Two nested compression springs in a tube help hold up a robot's arm. This piece closes the tube's lower end and takes their thrust, 5.0 kN at least and 15.3 kN at full stroke. It is joined for good to a steel tube 215.9 mm across with a 4.76 mm wall. The outer spring is 200 mm outside and 162 inside, the inner one 156 outside and 124 inside, and neither may wander against the other. A 70 mm piston rod passes through the middle, inside a steel guide tube whose foot is 104.07 mm across and 50 mm long, and which must stand square. 800 a year, outdoors and in dusty halls.

Everything here is round about one axis, so I turn it from a sawn blank of S355, which welds well to the tube.

The rim is 215.9 mm across and 12 mm thick, and a spigot of 204.4 mm goes 6 mm further into the tube to centre it. The outer spring stands on that 18 mm thick disc, round a step 160 mm across and 8 mm high. The inner spring stands on top of the same step, round a hub of 122 mm. So each spring has 1 mm of play a side, and one step does two jobs.

The hub brings the total height to 50 mm, as long as the guide tube's foot. The 104 mm bore has a 3 mm bevel at the bottom and a 0.8 mm chamfer at the top, so it grips 46.2 mm of the foot, with a press fit of 0.07 mm. Chamfers on the rim's shoulder and the tube's end form the weld groove.

CAD program (build123d, mm):

```python
"""Balancer end."""

from collections import namedtuple
from build123d import *

LEAD_IN = 0.8
TUBE_D = 215.9
TUBE_EDGE = 3
TUBE_WALL = 4.76
TUBE_CAP = 12


def turned(*points, edge=0.6):
    """A round piece from its half section (diameter, z), taken anticlockwise; its outer corners are chamfered."""
    with BuildPart() as piece:
        with BuildSketch(Plane.XZ) as half:
            spots = [Vector(d / 2, z) for d, z in points]
            Polygon(*spots, align=None)
            outer = [b for a, b, c in zip(spots[-1:] + spots, spots, spots[1:] + spots) if b.X > 0 and (b - a).normalized().cross((c - b).normalized()).Z > 0.8]
            if edge:
                chamfer([v for v in half.vertices() if any((Vector(v) - b).length < 1e-6 for b in outer)], edge)
        revolve(axis=Axis.Z)
    return piece.part


TUBE_BORE = TUBE_D - 2 * TUBE_WALL
IN_TUBE = TUBE_BORE - 2  # goes into the tube as it is drawn
GUIDE_FOOT = (104, 50)
SPRING_SEAT, SPRING_STEP = TUBE_CAP + 6, 8  # at each end a step centres the outer spring and carries the inner one
Spring = namedtuple("Spring", "wire outer coils free hand")
OUTER_SPRING, INNER_SPRING = Spring(19, 200, 12, 795, "right"), Spring(16, 156, 14, 695, "left")
OUTER_PILOT, INNER_PILOT = (spring.outer - 2 * spring.wire - 2 for spring in (OUTER_SPRING, INNER_SPRING))
CAP_RIM = [(TUBE_D - 2 * TUBE_EDGE, 0), (TUBE_D, TUBE_EDGE), (TUBE_D, TUBE_CAP), (IN_TUBE, TUBE_CAP), (IN_TUBE, SPRING_SEAT)]

(foot, top), step = GUIDE_FOOT, SPRING_SEAT + SPRING_STEP

result = turned((foot, TUBE_EDGE), (foot + 2 * TUBE_EDGE, 0), *CAP_RIM, (OUTER_PILOT, SPRING_SEAT), (OUTER_PILOT, step), (INNER_PILOT, step),
              (INNER_PILOT, top), (foot, top), edge=LEAD_IN)
```
